- Carries 400 N, both ways, from a ball nut inside a linear axis to the carriage above it. Datum: x = 0 mid-carriage, z = 0 bed.
- Nut Ø22 x 35 on y -4.5, z 22.5, held by an M24 x 1 ring 7 long; keyway below, grease hole on top at x -12.5.
- Body: Ø31 chamber on that axis, 8 mm slot above it, top face z 44. From z 42.4 up the slot widens to the cover strip's seat, 11.6 mm at its narrowest, which is empty where the strip is lifted.
- Carriage seat at z 49.8, facing down: Ø3 dowels at (-17, -17.5) and (20, -17.5), 5 proud; M3 threads at (-23, -16.6) and (26.3, -14.8); grease arrives at (-12.5, -14.3). Pocket from x -29 to 32.3, y from -22.2.
- Cover strip passes over at z 50.1, y -10.5 to 1.5.
- At x ±23, two strip ramps, each with Ø3.1 pegs at z 41 and 45.5 and a 1.5 mm cross pin.
- 1,500 a year.

Force has to leave a round chamber through a narrow slot and then step sideways under the strip. Barrel, web and flange make one section, so it is extruded in 6063-T6, milled and bored.

The barrel is 30 mm across and the web 7 mm thick, each with 0.5 mm of room a side. The nut seats against a 4 mm shoulder, with a 4 mm wall around it and a set screw hole for its keyway.

The flange is 5.4 mm thick and 57.3 mm long. Thrust acts 27.3 mm below its face and makes 10.9 N m, so the two screws stand 49.3 mm apart and see about 220 N as a couple. The dowels take the thrust. A haunch stiffens the web's turn into the flange. One corner of the barrel is cut away so that a screw and its key can pass.

Grease crosses the flange and drops down the web. The nut covers the hole through which that way is drilled.

The part in CadQuery (millimetres):

```python
"""Driver. Origin: the middle of the barrel's length. Grease runs into the flange, across it and down the web to the nut, which covers the drill's way in."""

from math import radians, tan
import cadquery as cq

PITCH = {1.4: 0.3, 2.5: 0.45, 3: 0.5, 4: 0.7, 5: 0.8}
CLEARANCE = {1.4: 1.5, 2.5: 2.9, 3: 3.4, 4: 4.5}
FINE_PITCH = 1
DRILL_POINT = 140
MOUTH = 0.3  # chamfer on small holes
LEAD_IN = 0.5  # chamfer on seats, spigots and shaft ends
EASY = 0.02
DOWN = (0, 0, -1)
FRONT = (0, -1, 0)
BACK = (0, 1, 0)
AXIS_Y = -4.5
AXIS_Z = 22.5
CORNER_R = 0.4
EDGE_R = 0.6
DOWEL_D = 3
RING_L = 7
RING_NOSE = 2
RING_CHAMFER = 0.75
PROUD = 2  # a bearing or nut stands this far out of its seat, in the bore that is tapped for its ring
TAP_LEAD = 3.25 * FINE_PITCH  # the tap's tip goes this far past a seated ring's last full turn
RING_TAPPED = RING_L - RING_NOSE - RING_CHAMFER + TAP_LEAD  # from the ring's face
NUT_D = 22
NUT_L = 35
NUT_KEYWAY_X = 8
NUT_RING_THREAD = 24
NUT_RING_L = 7
M3_CBORE_D, M3_CBORE = 6, 3.3
STRIP_WAY_Y = -11
DRIVER_L, BARREL_D, BARREL_BORE, WEB_W = 46, 30, 16, 7
HAUNCH_Y, HAUNCH_Z = -9.8, 42.9  # stiffens the web's turn into the flange, in the room that the lifted strip leaves
FLANGE_SIDE, FLANGE_Z, FLANGE_TOP, FLANGE_EDGE = -21.5, 44.4, 49.8, 4
DRIVER_SCREWS = [(-23, -16.6), (26.3, -14.8)]
DRIVER_DOWELS = [(x, FLANGE_SIDE + FLANGE_EDGE) for x in (-17, 20)]
FLANGE_X = (DRIVER_SCREWS[0][0] - FLANGE_EDGE, DRIVER_SCREWS[1][0] + FLANGE_EDGE)
REBATE_X, REBATE_Y = (v + M3_CBORE_D / 2 + 0.2 for v in DRIVER_SCREWS[0])  # lets the front screw and its key past the barrel
NUT_X = DRIVER_L / 2 - NUT_RING_L - NUT_L / 2
KEY_X = NUT_X + NUT_KEYWAY_X
GREASE_X, DROP_Y, DROP_D = -12.5, -14.3, 2.5  # where grease drops from the gallery into the flange
CROSS_Z, CROSS_D, RISER_D = (FLANGE_Z + FLANGE_TOP) / 2, 2.5 - PITCH[2.5], 4
ORING_BORE, ORING_CORD, ORING_SEAT = 3, 1, 0.8
KEY_THREAD = 6
CROSS_THREAD = 4
PEG_D = 3
PEG_DEPTH = 5.5
PEG_Z = (41, 45.5)
CROSS_PIN_D = 1.5
CROSS_PIN_SET = 2.5
CROSS_PIN_X = (CROSS_PIN_SET - DRIVER_L / 2, DRIVER_L / 2 - CROSS_PIN_SET)


def facing(at, normal):
    """A place on a face: its z points out of the metal."""
    return cq.Location(cq.Plane(origin=at, normal=normal))


def turned(corners):
    """A round solid from its half section: corners are (diameter, place along the axis)."""
    points = [(d / 2, z) for d, z in corners]
    return cq.Workplane("XZ").polyline(points).close().revolve(360, (0, 0), (0, 1)).val()


def point_length(d):
    return d / 2 / tan(radians(DRILL_POINT / 2))


def hole(*steps, mouth=MOUTH, flat=False):
    """What drills and cutters take away below z = 0: steps of (diameter, depth), widest first."""
    corners, top = [(0, 0), (steps[0][0] + 2 * mouth, 0)][: 2 if mouth else 1], mouth
    for d, depth in steps:
        corners += [(d, -top), (d, -depth)]
        top = depth
    return turned([*corners, (0, -top - (0 if flat else point_length(steps[-1][0])))])


def pilot_drill(d):
    return round(d - 0.2, 1)


def reamed(d, depth):
    return hole((d, depth), (pilot_drill(d), depth + LEAD_IN))


def edge_at(y, z):
    """Selects the lengthwise edge at a corner of the section."""
    return cq.selectors.NearestToPointSelector((0, y, z))


end, nut_end, foot = DRIVER_L / 2, DRIVER_L / 2 - NUT_RING_L, AXIS_Z - BARREL_D / 2
tap_d, thread_end, flange_t = NUT_RING_THREAD - FINE_PITCH, end - RING_TAPPED, FLANGE_TOP - FLANGE_Z
web0, web1 = AXIS_Y - WEB_W / 2, AXIS_Y + WEB_W / 2

# What stands out past the barrel at each end, beside the strip
flange = (
    cq.Workplane("XY", origin=(FLANGE_X[0], FLANGE_SIDE, FLANGE_Z))
    .box(FLANGE_X[1] - FLANGE_X[0], STRIP_WAY_Y - FLANGE_SIDE, flange_t, centered=False)
)
barrel = (
    cq.Workplane("YZ", origin=(-end, AXIS_Y, AXIS_Z))
    .circle(BARREL_D / 2)
    .extrude(DRIVER_L)
    .edges(">X")
    .chamfer(LEAD_IN)
)
bore = cq.Workplane("YZ", origin=(-end, AXIS_Y, AXIS_Z)).circle(BARREL_BORE / 2).extrude(DRIVER_L)

driver = (
    cq.Workplane("YZ", origin=(-end, 0, 0))
    .polyline([(web1, AXIS_Z), (web1, FLANGE_TOP), (FLANGE_SIDE, FLANGE_TOP), (FLANGE_SIDE, FLANGE_Z),
               (HAUNCH_Y, FLANGE_Z), (HAUNCH_Y, HAUNCH_Z), (web0, HAUNCH_Z), (web0, AXIS_Z)])
    .close()
    .extrude(DRIVER_L)
    .union(flange)
    .edges(edge_at(FLANGE_SIDE, FLANGE_Z) + edge_at(HAUNCH_Y, HAUNCH_Z))
    .fillet(EDGE_R)
    .edges(edge_at(HAUNCH_Y, FLANGE_Z) + edge_at(web0, HAUNCH_Z))
    .fillet(CORNER_R)
    .union(barrel)
    .cut(bore)
)

# Barrel
nut_seat = turned([(0, end), (NUT_RING_THREAD + 2 * LEAD_IN, end), (NUT_RING_THREAD, end - LEAD_IN), (NUT_RING_THREAD, thread_end), (tap_d, thread_end),
                   (tap_d, nut_end - PROUD), (NUT_D, nut_end - PROUD - LEAD_IN), (NUT_D, nut_end - NUT_L), (0, nut_end - NUT_L)])
rebate = (
    cq.Workplane("XY", origin=(REBATE_X - BARREL_D, REBATE_Y - BARREL_D, AXIS_Z))
    .box(BARREL_D, BARREL_D, BARREL_D, centered=(False, False, True))
)
driver = (
    driver.cut(nut_seat.moved(facing((0, AXIS_Y, AXIS_Z), (1, 0, 0))))
    .cut(rebate)
    .cut(hole((3, KEY_THREAD), mouth=0).moved(facing((KEY_X, AXIS_Y, foot), DOWN)))
)

# Flange
for x, y in DRIVER_SCREWS:
    screw = hole((M3_CBORE_D, M3_CBORE), (CLEARANCE[3], flange_t), mouth=0, flat=True)
    driver = driver.cut(screw.moved(facing((x, y, FLANGE_Z), DOWN)))
for x, y in DRIVER_DOWELS:
    dowel = hole((DOWEL_D + EASY, flange_t), flat=True)
    driver = driver.cut(dowel.moved(cq.Location((x, y, FLANGE_TOP))))

# Web: the ramps' pegs and their cross pins
for way in (-1, 1):
    for z in PEG_Z:
        driver = driver.cut(reamed(PEG_D, PEG_DEPTH).moved(facing((way * end, AXIS_Y, z), (way, 0, 0))))
for x in CROSS_PIN_X:
    driver = driver.cut(hole((CROSS_PIN_D, WEB_W), mouth=0).moved(facing((x, web1, PEG_Z[0]), BACK)))

# Grease way
drop = hole((ORING_BORE + 2 * ORING_CORD, ORING_SEAT), (DROP_D, FLANGE_TOP - CROSS_Z), mouth=0)
cross = hole((2.5, CROSS_THREAD), (CROSS_D, AXIS_Y - FLANGE_SIDE), mouth=0)
riser = hole((RISER_D, CROSS_Z - foot), mouth=0)
driver = (
    driver.cut(drop.moved(cq.Location((GREASE_X, DROP_Y, FLANGE_TOP))))
    .cut(cross.moved(facing((GREASE_X, FLANGE_SIDE, CROSS_Z), FRONT)))
    .cut(riser.moved(facing((GREASE_X, AXIS_Y, foot), DOWN)))
)

result = driver
```
